This part closes the rear of a fibre pod and leads the fibre out. It comes off by hand at each spool change. Datum: the shoulder at the pod's end, on its axis; z aft, y up.

- Pod end: a spigot 120 mm across and 11.7 mm long, behind a shoulder 126 mm across. A key, 8 mm wide and 3 mm long, stands on top of the shoulder.
- M3 threads in the spigot's sides at z = 6.5, each in a flat land 8 mm wide, its edges rounded to 1.2 mm, and 60.1 mm from the axis; thumb screws with 12 mm heads.
- The fibre leaves on the axis through a metal eyelet with a stem 24 mm across and 7 mm long under a 30 mm shoulder.
- A second lead comes from the spool at y = 50 and goes up to the aircraft. Its plug is 10 mm across.
- In a level landing the ground lies 77 mm below the axis at the shoulder and rises 15 degrees aft.
- Fibre pull under 5 N. Sun, dust.
- Build rate: 3,000 a year.

The part is a cup with a cone behind it, in ASA for the sun. The cup slides 12 mm over the spigot with 0.3 mm all round, but only 0.1 mm at the screws' lands, whose aft corners just touch it. As drawn it can therefore jam there with the scatter of moulding, though it must come off by hand. The cup must get a flat groove over each land, from mouth to floor, 10 mm wide and 60.4 mm from the axis. That gives 0.3 mm there too, and leaves 2 mm of wall under the screw's head. A notch takes the key, so the tail goes on only one way up.

The cone narrows at about 45 degrees, from 126 mm to a 34 mm nose in 46 mm. That keeps it short under a ground line that rises aft, and the lower shoulder still clears the ground by 11 mm. With so little load, 2.5 mm walls are enough.

The nose has a 24.2 mm bore for the eyelet's stem, and its flat end takes the eyelet's shoulder. Epoxy holds the eyelet in. High on the cone a 14 mm hole passes the second lead's plug, so nothing has to be joined on site.

Each thumb screw bears on a small flat. Flats and screw holes come from two slides. One core forms cup, cone and outlet.

The model, in build123d:

```python
"""Pod tail. Comes off with two thumb screws, so that the second lead and the fibre are threaded in the hand. z = 0 is the floor of its cup, 12 mm aft of the brief's datum."""

import math
from build123d import *

UP = (Align.CENTER, Align.CENTER, Align.MIN)
DOWN = (Align.CENTER, Align.CENTER, Align.MAX)
SIDES = (1, -1)
CLEAR_M3 = 3.4
DRAFT = 1
SHUT_DRAFT = 4
PLAY = 0.3
TUBE_D = 120
GLUE_GAP = 0.6
PIGTAIL_R = 50
PLUG_WAY = 14
COLLAR_D = 126
COLLAR_KEY = (8, 3)
TAIL_SOCKET, TAIL_WALL, TAIL_SCREW_Z, TAIL_FLAT, OUTLET_D = 12, 2.5, -5.5, 62.4, 34
TAIL_L = (COLLAR_D - OUTLET_D) / 2
EYELET_D = 24
EYELET_STEM = 7


def turned(profile):
    """A body of revolution about z, from points (r, z); a third number rounds that corner."""
    with BuildPart() as part:
        with BuildSketch(Plane.XZ) as section:
            Polygon(*[p[:2] for p in profile], align=None)
            for r, z, radius in (p for p in profile if len(p) > 2):
                fillet(section.vertices().sort_by_distance((r, z, 0))[0], radius)
        revolve(axis=Axis.Z)
    return part.part


def slope(degrees):
    return math.tan(math.radians(degrees))


TAIL_SEATS = [Pos(0, 0, TAIL_SCREW_Z) * Rot(0, 90 * s, 0) for s in SIDES]


def tail_notch():
    """Takes the key on the pod's shoulder."""
    with BuildPart() as notch:
        with BuildSketch(Plane.XY.offset(-TAIL_SOCKET)):
            with Locations((0, COLLAR_D / 2)):
                Rectangle(COLLAR_KEY[0] + 3 * PLAY, 10)
        extrude(amount=COLLAR_KEY[1] + PLAY, taper=SHUT_DRAFT)
    return notch.part


outer, socket, lean = COLLAR_D / 2, (TUBE_D + GLUE_GAP) / 2, TAIL_SOCKET * slope(DRAFT)
bore, hub, nose, inside = EYELET_D / 2 + 0.1, EYELET_STEM - 1, TAIL_L - TAIL_WALL, outer - lean - TAIL_WALL * math.sqrt(2)
with BuildPart() as tail:
    add(turned([(socket + 0.5, -TAIL_SOCKET), (outer, -TAIL_SOCKET), (outer - lean, 0), (OUTLET_D / 2, TAIL_L), (bore, TAIL_L), (bore + hub * slope(DRAFT), TAIL_L - hub),
                (bore + 2, TAIL_L - hub), (bore + 2.2, nose), (inside - nose, nose), (inside, 0), (socket - lean, 0), (socket, 0.5 - TAIL_SOCKET)]))
    with Locations((0, PIGTAIL_R - 2)):
        Hole(PLUG_WAY / 2)  # passes the second lead's plug
    add(tail_notch(), mode=Mode.SUBTRACT)
    with Locations(*[place * Pos(0, 0, TAIL_FLAT) for place in TAIL_SEATS]):
        Box(2 * TAIL_SOCKET, 20, 1, align=UP, mode=Mode.SUBTRACT)
        Cylinder(CLEAR_M3 / 2, 5, align=DOWN, mode=Mode.SUBTRACT)

result = tail.part
```
